This cap closes the lower end of a battery tube and plugs into a cup on the bicycle. From the tube's end (x outward, z up): the tube's radius is 46 mm outside and 44.5 mm in the bore, and its crown is sunk by 1 mm to 35° either side of the top. It has 5.2 mm wide screw ports at radius 41, at 0 and ±144° from the top, for 2.9 mm screws with 6 mm sealing washers. A 1.5 mm sponge gasket lies between. Inside, at x −7.6, a plate pushes out with 200 N.

The cup's bore is 46.5 mm in radius and 45 deep; the pack must tilt 12° in it about its top edge. A 3 mm keel in the cup reaches up to z −41 from x 5 on, and must catch the pack up to 15° off upright. Two blades, 1.5 x 8 mm, enter at y ±9, z −18. Their socket's 52 x 25 mm flange bolts on inside at z −15, screws at y ±20, over a sponge gasket that seals the blades' slots. An M12 charging jack with 11 mm flats sits at x 11, z 2, facing −y, where the cup's rim is notched to leave it free. Its rubber plug, 15.5 mm across, hangs on a strap below it. Spray everywhere; 30,000 yearly.

I start from the tilt. The cap narrows from 46 to 42 mm radius over its length while its centre rises 3.2 mm, so most of the taper is underneath, where the tilted pack needs it. The taper also serves as draft. It is moulded in flame-retardant PC-ABS with one slide, for the jack's flat seat.

The lip lands on the ports' ends and leaves the gasket 1 mm. Three screws sit in wells 7.2 mm across, and six ribs with the lip back the inner plate.

The keel's groove is 5 mm wide inside and opens to 28 mm at the end. At 15° the keel lies about 12 mm off centre, so the mouth still takes it. The blades' slots are 18 mm tall because the blades sweep as the pack tilts, and funnels lead into them. The panel round them is 2.5 mm thick and sunk 2.6 mm. The jack's hole has two flats, so it cannot turn.

CAD program (FreeCAD, mm):

```python
"""Bottom cap."""

import FreeCAD as App
import Part
from FreeCAD import Vector
from math import cos, radians, sin, tan

DRAFT = 0.6
CLEAR = 3.2
SHELL_L, SHELL_R = 236, 46
CROWN_DROP, CROWN_AT, CREASE_AT = 1, 35, 39
PORT_R, PORT_D, PORT_AT = 41, 5.2, (0, 144, -144)  # screw ports
SHELL_WALL = 1.5
GASKET_GAP = 1
CAP_WALL, FLOOR_T, LIP_TAPER = 3.2, 2.5, 0.2
LIP_R = SHELL_R - SHELL_WALL - 0.3
RIB_R, RIB_T, RIB_AT = 35, 1.4, (54, 126, 162, -54, -126, -162)  # they back the inner plate
CAP_WELL = 7.2
FOOT_L, FOOT_R, FOOT_RISE, FOOT_SEAT = 45, 42, 3.2, 3.8  # the bottom cap tapers, so that the pack can tilt
KEEL_X = 5
GROOVE_W, GROOVE_MOUTH, GROOVE_THROAT, GROOVE_Z = 5, 28, 28, (-40.9, -32.6)  # its flared groove under the foot
JACK_X, JACK_Y, JACK_Z = 11, -43, 2
JACK_NECK = 12
JACK_FLATS = 11
PLUG_D = 15.5
POLE_Y, SOCKET_Z, SOCKET_SCREW_Y, PANEL_DEPTH = 9, -15, 20, 2.6
BLADE_T = 1.5
SLOT_H, SLOT_RISE, LEAD_IN = 18, 0.5, 1.3  # tall, as the blades sweep up when the pack tilts
PANEL_X = FOOT_L - PANEL_DEPTH - FLOOR_T
CELL_L = 65
PAPER_T = 0.5
HOLDER_LIP = 1.5
PAD_T = 6
PAD_SQUEEZE = 1.6
END_T = 3
TIER_PITCH = CELL_L + 2 * HOLDER_LIP + PAPER_T
CORE_L = 3 * TIER_PITCH + PAPER_T
CORE_X = (SHELL_L - CORE_L) / 2
LIP_L = CORE_X - PAD_T + PAD_SQUEEZE - END_T

X, Y, Z = Vector(1, 0, 0), Vector(0, 1, 0), Vector(0, 0, 1)


def polar(r, angle):
    return r * sin(radians(angle)), r * cos(radians(angle))


def flare(length, draft=DRAFT):
    """What a drafted section gains in width over a length."""
    return 2 * length * tan(radians(draft))


def rect(x, y, z, width, height):
    """A rectangle across the pack's axis, centred on a point."""
    w, h = width / 2, height / 2
    corners = [(y - w, z - h), (y + w, z - h), (y + w, z + h), (y - w, z + h), (y - w, z - h)]
    return Part.makePolygon([Vector(x, *corner) for corner in corners])


def slot(centre, length, width, along, side):
    """A round-ended outline with its length along one axis and its width along another."""
    tip, half = along * (length / 2), side * (width / 2)
    run = along * ((length - width) / 2)
    a, b = centre - run + half, centre + run + half
    c, d = centre + run - half, centre - run - half
    return Part.Wire([
        Part.LineSegment(a, b).toShape(),
        Part.Arc(b, centre + tip, c).toShape(),
        Part.LineSegment(c, d).toShape(),
        Part.Arc(d, centre - tip, a).toShape(),
    ])


def around(tool, angles):
    """Copies of a tool that stands at the top, turned about the pack's axis."""
    return Part.makeCompound([tool.rotated(Vector(), X, -angle) for angle in angles])


def oval(width, height, z, start, end, along=Y, side=Z):
    """A round-ended slot that stands at start and widens by the draft toward end."""
    gain = flare(abs(end - start))
    return Part.makeLoft([
        slot(Vector(start, 0, z), width, height, along, side),
        slot(Vector(end, 0, z), width + gain, height + gain, along, side),
    ], True)


def radial(d, start, end):
    """Round-ended slots that run outward from a circle."""
    return around(oval(8 + d, d, PORT_R + 4, start, end, along=Z, side=Y), PORT_AT)


def spokes(width, angles, inner, start, end, outer=SHELL_R + 1.5):
    """Square-ended strips that run outward."""
    gain = flare(abs(end - start))
    middle = (inner + outer) / 2
    strip = Part.makeLoft([
        rect(start, 0, middle, width, outer - inner),
        rect(end, 0, middle, width + gain, outer - inner + gain),
    ], True)
    return around(strip, angles)


def outline(x, r, rise=0):
    """The pack's section: a circle with a sunk crown between two creases."""
    crown = r * (1 - CROWN_DROP / SHELL_R)

    def point(y, z):
        return Vector(x, y, z + rise)

    a, b = point(*polar(r, CREASE_AT)), point(*polar(r, -CREASE_AT))
    c, d = point(*polar(crown, -CROWN_AT)), point(*polar(crown, CROWN_AT))
    return Part.Wire([
        Part.Arc(a, point(0, -r), b).toShape(),
        Part.LineSegment(b, c).toShape(),
        Part.Arc(c, point(0, crown), d).toShape(),
        Part.LineSegment(d, a).toShape(),
    ])


def lofted(rows):
    """A body through the pack's section at rows of x, radius and rise."""
    return Part.makeLoft([outline(*row) for row in rows], True)


def lip():
    """The spigot of the cap, which enters the shell. It lands on the ends of the screw ports, which sets the gasket's squeeze."""
    body = lofted([(GASKET_GAP, LIP_R, 0), (-LIP_L, LIP_R - LIP_TAPER, 0)])
    end = min(body.Faces, key=lambda face: face.CenterOfMass.x)
    return body.makeChamfer(0.5, end.Edges).cut(radial(PORT_D + 0.6, 0, -(LIP_L + 1)))


def lip_bore():
    return lofted([(GASKET_GAP, SHELL_R - CAP_WALL, 0), (-(LIP_L + 1), SHELL_R - CAP_WALL + LIP_TAPER, 0)])


def foot(inset=0):
    return lofted([(GASKET_GAP, SHELL_R - inset, 0), (FOOT_L - inset, FOOT_R - inset, FOOT_RISE)])


def jack_seat():
    """The flat for the jack, with room below for the plug's strap, and its double-D hole."""
    width, height, depth = PLUG_D + 4.6, PLUG_D + 1, 30
    gain = flare(depth, 1)
    seat = Part.makeLoft([
        slot(Vector(JACK_X, JACK_Y, JACK_Z - 1.8), width, height, Z, X),
        slot(Vector(JACK_X, JACK_Y - depth, JACK_Z - 1.8), width + gain, height + gain, Z, X),
    ], True)
    neck = Part.makeCylinder(JACK_NECK / 2 + 0.1, FLOOR_T + 0.1, Vector(JACK_X, JACK_Y, JACK_Z), Y)
    flats = JACK_FLATS + 0.2
    hole = neck.common(Part.makeBox(20, 20, flats, Vector(JACK_X - 10, JACK_Y - 10, JACK_Z - flats / 2)))
    return seat.fuse(hole)


def socket_panel(wall=0):
    return oval(
        2 * SOCKET_SCREW_Y + 14 + 2 * wall, 22 + 2 * wall, SOCKET_Z, FOOT_L - PANEL_DEPTH - wall, FOOT_L + 1
    )


def lead_in(side):
    """A funnel that guides a blade into its slot."""
    x, y, z = FOOT_L - PANEL_DEPTH, side * POLE_Y, SOCKET_Z + SLOT_RISE
    return Part.makeLoft([
        rect(x - LEAD_IN, y, z, BLADE_T + 1.1, SLOT_H),
        rect(x, y, z, BLADE_T + 1.1 + 2 * LEAD_IN, SLOT_H + 2 * LEAD_IN),
    ], True)


def keel_groove(wall=0):
    """Its mouth catches the keel when the pack is offered up to 15 degrees off upright."""
    start, (low, high) = KEEL_X - wall, GROOVE_Z
    flank = [
        (start, GROOVE_W / 2 + wall),
        (GROOVE_THROAT - wall / 3, GROOVE_W / 2 + 0.3 + wall),
        (FOOT_L, GROOVE_MOUTH / 2 + 1.2 * wall),
    ]
    side = [(start, -50), (FOOT_L, -50), (FOOT_L, high + wall), (start, low + wall * 0.8)]
    side_view = Part.Face(Part.makePolygon([Vector(x, -80, z) for x, z in side + side[:1]]))
    plan = [(x, -y) for x, y in flank] + flank[::-1]
    plan_view = Part.Face(Part.makePolygon([Vector(x, y, -50) for x, y in plan + plan[:1]]))
    return plan_view.extrude(Vector(0, 0, 30)).common(side_view.extrude(Vector(0, 160, 0)))


def make_room():
    """The cap's room, less the ribs that back the end plate and the walls round the screws."""
    nut_flat = (  # flat for the jack's nut
        Part.makeBox(FOOT_L, 10, 40, Vector(GASKET_GAP - JACK_X, -10, -20))
        .rotated(Vector(), Z, DRAFT)
        .translated(Vector(JACK_X, JACK_Y + FLOOR_T - 0.05, JACK_Z))
    )
    return (
        foot(CAP_WALL)
        .fuse(lip_bore())
        .cut(spokes(RIB_T, RIB_AT, RIB_R, -(LIP_L + 1), FOOT_L))
        .cut(radial(CAP_WELL + 2.8, -(LIP_L + 1), FOOT_L))
        .cut(socket_panel(FLOOR_T))
        .cut(keel_groove(FLOOR_T))
        .cut(nut_flat)
    )


def make_bottom_cap():
    screw_holes = Part.makeCompound([
        Part.makeCylinder(CLEAR / 2, FOOT_SEAT + 0.1, Vector(0, *polar(PORT_R, angle)), X)
        for angle in PORT_AT
    ])
    slot_w = BLADE_T + 1.1
    pole_slots = Part.makeCompound([
        Part.makeBox(
            FLOOR_T, slot_w, SLOT_H, Vector(PANEL_X, y - slot_w / 2, SOCKET_Z + SLOT_RISE - SLOT_H / 2)
        )
        for y in (POLE_Y, -POLE_Y)
    ])
    socket_screws = Part.makeCompound([
        Part.makeCylinder(CLEAR / 2, FLOOR_T, Vector(PANEL_X, y, SOCKET_Z), X)
        for y in (SOCKET_SCREW_Y, -SOCKET_SCREW_Y)
    ])
    body = foot()
    end = max(body.Faces, key=lambda face: face.CenterOfMass.x)
    return (
        body.makeChamfer(0.6, end.Edges)
        .fuse(lip())
        .cut(make_room())
        .cut(jack_seat())
        .cut(socket_panel())
        .cut(lead_in(1))
        .cut(lead_in(-1))
        .cut(radial(CAP_WELL, FOOT_SEAT, FOOT_L + 1))
        .cut(keel_groove())
        .cut(screw_holes)
        .cut(pole_slots)
        .cut(socket_screws)
        .removeSplitter()
    )


result = make_bottom_cap()
Part.show(result)
```
